- Passes the push and pull of a small actuator to the sliding sleeve of a fire nozzle.
- Datum: the sleeve's axis and its rear-facing shoulder.
- Sleeve: neck 100 mm in diameter behind the shoulder, shoulder 122 mm across. Three M5 threads open in the shoulder on a 112 mm circle, at 60°, 180° and 300°.
- Actuator rod: parallel to the axis, 79 mm out at 0°. Its flat end, 12 mm across with an M6 thread, stops 20 mm behind the shoulder. With the sleeve fully forward, the actuator's fixed nose, 32 mm across round the rod, ends 45 mm behind the shoulder.
- Force: 400 N in normal use, 600 N at most, either way. Travel 20 mm.
- Constant spray, and hands nearby.
- One per robot, 60 robots a year.

The rod ends 20 mm behind the shoulder, so a flat ring of 20 mm plate fills the space exactly and needs no step. Its outline is a 134 mm disc drawn out by tangents to a 22 mm radius round the rod's screw. This makes a broad lug with no inside corner.

At 600 N the lug sees 600 × 18 = 10,800 N mm where it leaves the shoulder. About 78 mm of width is left there, and at least 16 mm of thickness over the guard's groove, so the stress is at most some 3.2 MPa. A backward pull is harder on the ring, since the shoulder no longer backs it and the lug hangs from the two near screws, 51 mm from the rod. That makes 600 × 51 = 30,600 N mm on some 27 mm of width beside the bore and the holes, or about 17 MPa, still far below the 240 MPa at which 6061-T6 yields. The thickness comes from the rod, not from strength.

The bore is 100.5 mm, a loose fit on the neck. The shoulder's flat face squares the ring, and three M5 screws through 5.5 mm holes hold it. The rod's M6 screw has a 6.6 mm hole, which takes up small errors in the actuator's position.

6061-T6 plate is cut to outline, drilled and grooved for the guard. Tumbling rounds the edges that hands meet, and the bare alloy stands the spray.

A bare ring could crush a finger: as the sleeve draws back, the gap between the lug and the actuator's nose closes from 25 to 5 mm, with up to 600 N. So a guard stands round the rod: a 38 × 2 mm aluminium tube, tumbled like the ring and glued with epoxy 4 mm deep into a groove in the rear face. It stands 30 mm out, so that it covers the nose's end by 5 mm even with the sleeve fully forward, and clears the nose by 1 mm all round. With the sleeve drawn back, 31 mm stays free between the guard's end and the actuator's wider case, more than the 25 mm that a finger needs. A 12 mm end radius would do for the rod's screw but not for the tube; the lug's 22 mm leaves some 3 mm of metal outside the groove. The model shows the guard glued in.

The part in FreeCAD (millimetres):

```python
"""Pattern ring. z = 0 is its rear face, against the rod's end; the sleeve's shoulder lies at z = 20. The rod is on +x. The heights in SLEEVE and RING_Z are counted along the nozzle instead."""

import math
import FreeCAD as App
import Part
from FreeCAD import Vector


def sin(a):
    return math.sin(math.radians(a))


def cos(a):
    return math.cos(math.radians(a))


def polar(r, a, about=(0, 0)):
    return (about[0] + r * cos(a), about[1] + r * sin(a))


def heading(p, q):
    return math.degrees(math.atan2(q[1] - p[1], q[0] - p[0]))


CLEAR = {3: 3.4, 4: 4.5, 5: 5.5, 6: 6.6, 8: 9, 10: 11, 12: 13.5}
SLEEVE_BORE = 84
STROKE = 20  # forward, the sleeve's bore turns the sheet of water into a straight jet; drawn back, it lets out a fog of 110 to 120 degrees
SLEEVE = dict(start=133 + STROKE, outer=[(100, 213), (122, 268), (122, 116, 278)], inner=[(SLEEVE_BORE, 271), (SLEEVE_BORE, 106, 278)], edge=1)
RING_Z, RING_D, RING_PCD = (193, 213), 134, 112
ACTUATOR_R, LUG_R = 79, 22
GUARD, GUARD_GROOVE = (38, 34, 30), (38.2, 33.8, 4)  # a tube that keeps fingers from the actuator's nose: outside, inside, height over the rear face; its groove: outside, inside, depth


def wraps(wheels):
    """For wheels (x, y, radius) in anticlockwise order: the angles at which a band round them meets and leaves each."""
    leave = [heading(a, b) - 90 + math.degrees(math.asin((a[2] - b[2]) / math.dist(a[:2], b[:2]))) for a, b in zip(wheels, [*wheels[1:], wheels[0]])]
    return [(leave[k - 1], leave[k - 1] + (leave[k] - leave[k - 1]) % 360) for k in range(len(wheels))]


def banded(wheels, more=0):
    """The face inside a band that is drawn round the wheels, grown by more."""
    arcs = [[Vector(*polar(w[2] + more, a, w), 0) for a in (on, (on + off) / 2, off)] for w, (on, off) in zip(wheels, wraps(wheels))]
    edges = []
    for k, arc in enumerate(arcs):
        edges.append(Part.LineSegment(arcs[k - 1][2], arc[0]).toShape())
        edges.append(Part.Arc(*arc).toShape())
    return Part.Face(Part.Wire(edges))


def tube(outside, inside, height, base):
    return Part.makeCylinder(outside / 2, height, base).cut(Part.makeCylinder(inside / 2, height, base))


thickness = RING_Z[1] - RING_Z[0]
ring = banded([(0, 0, RING_D / 2), (ACTUATOR_R, 0, LUG_R)]).extrude(Vector(0, 0, thickness))

holes = [Part.makeCylinder(SLEEVE["outer"][0][0] / 2 + 0.25, thickness)]
for a in (60, 180, 300):
    holes.append(Part.makeCylinder(CLEAR[5] / 2, thickness, Vector(*polar(RING_PCD / 2, a), 0)))
holes.append(Part.makeCylinder(CLEAR[6] / 2, thickness, Vector(ACTUATOR_R, 0, 0)))
ring = ring.cut(holes)

ring = ring.cut(tube(*GUARD_GROOVE, Vector(ACTUATOR_R, 0, 0)))

# the guard, glued in on the groove's floor
guard = tube(GUARD[0], GUARD[1], GUARD_GROOVE[2] + GUARD[2], Vector(ACTUATOR_R, 0, -GUARD[2]))

result = ring.fuse(guard).removeSplitter()
Part.show(result)
```
